A battery box lies along the outer side of two parallel drone legs and needs rails to hold it there, two to a box. Please design the rail; we use 240 a year.

The legs are carbon tubes, 28 mm outside, with axes 260 mm apart. They lean 22.5 degrees from upright and may not be drilled here. A rail can be slid on from their ends. With the datum midway between the axes, the box's flat floor lies 20 mm outboard and reaches 122 mm to each side. It has 4.5 mm holes at ±69 mm for M4 screws put in from inside the box, which enter the rail by 8.5 mm.

In a 3 g landing each rail takes about 140 N along the legs. The box also tips, which presses the lower rail towards them with 160 N and pulls the upper one away with 45 N. Screws that squeeze a leg get 2 N m.

The legs can't be drilled, so the rail grips them. It is one profile milled from 12 mm 6061 plate: a ring at each end and a straight bar between them, which also holds the legs at their 260 mm spacing.

Each ring is 36 mm outside with a 28.15 mm bore. A 1.5 mm slit runs from the bore towards the middle, and an M4 screw across it closes the ring. At 2 N m it pulls about 2.5 kN, which at a friction of 0.15 holds 750 N a leg, against 70 N needed.

The bar's outer face is at 20 mm and runs out to the legs' axes, so the box's floor rests on it over its whole depth. The bar is 10 mm deep, enough for the box screws' 8.5 mm.

The model, in build123d:

```python
"""Bay rail. Pinches both legs of a side and carries the box that lies on them."""

import math
from build123d import *

TUBE_PLAY = 0.15
LEAD_IN = 0.5
SLIT = 1.5
SLIT_SAW = 50
CLEAR = {3: 3.4, 4: 4.5, 5: 5.5, 6: 6.6}
LEG_Y = 130
LEG_D = 28
BAY_U = 20
RAIL_T = 12
RAIL_BAR = 10
RAIL_RING_D = 36
RAIL_EAR = (101, 8)
RAIL_SCREW_Y = 69
RAIL_PINCH_Y = 107


def polar(r, angle):
    return r * math.cos(math.radians(angle)), r * math.sin(math.radians(angle))


def blend(sketch, radius, *points):
    """Rounds the corners of a sketch that lie nearest to the points."""
    fillet([sketch.vertices().sort_by_distance((*p, 0))[0] for p in points], radius)


def outline(*corners):
    """A polygon; a corner (x, y, r) is rounded."""
    with BuildSketch() as sketch:
        Polygon(*[c[:2] for c in corners], align=None)
        for c in corners:
            if len(c) > 2:
                blend(sketch, c[2], c[:2])
    return sketch.sketch


def turned(*corners):
    """A half section (r, z) revolved about z."""
    with BuildPart() as part:
        with BuildSketch(Plane.XZ):
            add(outline(*corners))
        revolve(axis=Axis.Z)
    return part.part


def seat(d, depth, far=False):
    """A bore down from z = 0 with a lead-in; far: at its other end too."""
    r = d / 2
    end = [(r + LEAD_IN, -depth), (r, LEAD_IN - depth)] if far else [(r, -depth)]
    return turned((0, 0), (0, -depth), *end, (r, -LEAD_IN), (r + LEAD_IN, 0))


def facing(point, way):
    """The place at a point whose z axis runs that way."""
    return Plane(point, z_dir=way).location


(ear_y, ear_t), r = RAIL_EAR, RAIL_RING_D / 2
tangent_x, tangent_y = polar(r, math.degrees(math.acos(r / BAY_U)))
with BuildPart() as part:
    with BuildSketch() as plan:
        for s in (-1, 1):
            with Locations((0, s * LEG_Y)):
                Circle(r)
            add(outline((BAY_U, 0), (BAY_U, s * LEG_Y), (tangent_x, s * (LEG_Y + tangent_y)), (-ear_t, s * LEG_Y), (-ear_t, s * ear_y, 1), (BAY_U - RAIL_BAR, s * ear_y, 4.1), (BAY_U - RAIL_BAR, 0)))
            blend(plan, 4.1, (-ear_t, s * (LEG_Y - r + 2)))
    extrude(amount=RAIL_T / 2, both=True)
    for s in (-1, 1):
        with Locations((0, s * LEG_Y, RAIL_T / 2)):
            add(seat(LEG_D + TUBE_PLAY, RAIL_T, far=True), mode=Mode.SUBTRACT)
        with Locations(facing((0, s * RAIL_PINCH_Y, 0), (-1, 0, 0))):
            Hole(4 / 2)
            Cylinder(CLEAR[4] / 2, ear_t, align=(Align.CENTER, Align.CENTER, Align.MIN), mode=Mode.SUBTRACT)
        with Locations(facing((0, s * RAIL_SCREW_Y, 0), (1, 0, 0))):
            Hole(4 / 2)
        with Locations((0, s * (LEG_Y - SLIT_SAW / 2), 0)):
            Box(SLIT, SLIT_SAW, RAIL_T, mode=Mode.SUBTRACT)

result = part.part
```
